Two ward carts a year need a rear face for their painted body, seen by patients, wiped with disinfectant and bumped by beds. Measured from the floor under the middle of the rear axle, it closes the gap between side panels that end 87 mm behind the axle and 230 mm from the centre line, under a top panel whose sloping rear edge drops from height 428 there to 384 at 175 mm behind the axle; the 260 mm tyres run at 190 to 300 mm from the centre line. Behind it, on a wall 151 mm behind the axle and centred at height 270, sit switches, fuses and a charging socket that spread 85 mm to each side, 16 mm up and down and up to 14 mm out, and a hand must reach them while a passing bed must not. A rubber edge trim, 1.2 mm thick, goes round the opening for that hand and covers its cut edge.

The body is welded from thin sheet, so this panel is 0.8 mm DC01 steel too, laser cut and folded. Two upright folds at 142 mm from the centre line turn the corners forward at 45 degrees to meet the sides. They stiffen the panel, and a bed that knocks a corner slides off more easily than from a square one. In a turn they gain nothing: square corners would lie 289 mm from the middle of the axle, and the tyres, which reach 300 mm, sweep wider.

The lower corners are cut away round the tyres. The nearest edge keeps about 20 mm from the tread.

For the controls I cut a window of 210 x 60 mm with 15 mm corners. Inside its rubber trim it clears the row by 19 mm at each end and 13 mm above and below, enough for fingers. The panel's outer face lies about 25 mm behind the wall that holds the controls, so the longest of them still ends some 10 mm inside, and a bed frame meets the panel first.

The part in FreeCAD (millimetres):

```python
"""Tail panel."""

import math
import FreeCAD as App
import Part
from FreeCAD import Vector

SKIN = 0.8
BEND_R = 1
CONTROLS_Z = 270
BODY_Y = 230
SHOULDER_Z = 428
CORNER_X, TAIL_X, TAIL_Y, TAIL_FALL, TAIL_Z = -87, -175, 142, 0.5, 200
TAIL_ARCH = [(BODY_Y, 337), (207, 325), (205, 225), (185, TAIL_Z), (TAIL_Y, TAIL_Z)]  # y, z
WINDOW = (210, 60)
WINDOW_R = 15


def tail(y, z):
    return Vector(TAIL_X + (CORNER_X - TAIL_X) * max(abs(y) - TAIL_Y, 0) / (BODY_Y - TAIL_Y), y, z)


def tail_z(x):
    return SHOULDER_Z + TAIL_FALL * (x - CORNER_X)


top = tail_z(TAIL_X)
angle = math.atan2(CORNER_X - TAIL_X, BODY_Y - TAIL_Y)
setback = BEND_R * math.tan(angle / 2)  # from the sharp corner to the start of the bend
flat_y = TAIL_Y - setback
fold_y = TAIL_Y + setback * math.cos(angle)
fold_top = tail_z(tail(fold_y, 0).x)


def on_bend(radius, turn, z):
    """A point of the left bend, turned from the middle facet toward the corner facet."""
    return Vector(TAIL_X + BEND_R - radius * math.cos(turn), flat_y + radius * math.sin(turn), z)


def bend_rim(radius, steps=8):
    """The rising top of the bend at a radius, a little longer than the bend at both ends."""
    curve = Part.BSplineCurve()
    curve.interpolate([on_bend(radius, angle * i / steps, top + (fold_top - top) * i / steps)
                       for i in range(-2, steps + 3)])
    return curve.toShape()


# middle facet
middle = Part.makeBox(SKIN, 2 * flat_y, top - TAIL_Z, Vector(TAIL_X - SKIN, -flat_y, TAIL_Z))

# left corner facet
outline = [tail(fold_y, fold_top), tail(BODY_Y, SHOULDER_Z),
           *[tail(y, z) for y, z in TAIL_ARCH[:-1]], tail(fold_y, TAIL_Z)]
corner = Part.Face(Part.makePolygon(outline + outline[:1])).extrude(
    Vector(-math.cos(angle), math.sin(angle), 0) * SKIN)

# left bend, its top rising from the middle facet to the corner facet
inner = [on_bend(BEND_R, t, TAIL_Z) for t in (0, angle / 2, angle)]
outer = [on_bend(BEND_R + SKIN, t, TAIL_Z) for t in (0, angle / 2, angle)]
section = Part.Wire([
    Part.Arc(*inner).toShape(),
    Part.LineSegment(inner[2], outer[2]).toShape(),
    Part.Arc(*outer[::-1]).toShape(),
    Part.LineSegment(outer[0], inner[0]).toShape(),
])
bend = Part.Face(section).extrude(Vector(0, 0, top + 1 - TAIL_Z))
above = Part.makeRuledSurface(bend_rim(BEND_R / 2), bend_rim(BEND_R + 2 * SKIN)).extrude(Vector(0, 0, 5))
bend = bend.cut(above)

left = [bend, corner]
right = [s.mirror(Vector(0, 0, 0), Vector(0, 1, 0)) for s in left]
panel = middle.multiFuse(left + right, 1e-5).removeSplitter()

window = Part.makeBox(8, *WINDOW, Vector(TAIL_X - SKIN - 4, -WINDOW[0] / 2, CONTROLS_Z - WINDOW[1] / 2))
window = window.makeFillet(WINDOW_R, [e for e in window.Edges if e.BoundBox.XLength > 7])

result = panel.cut(window)
Part.show(result)
```
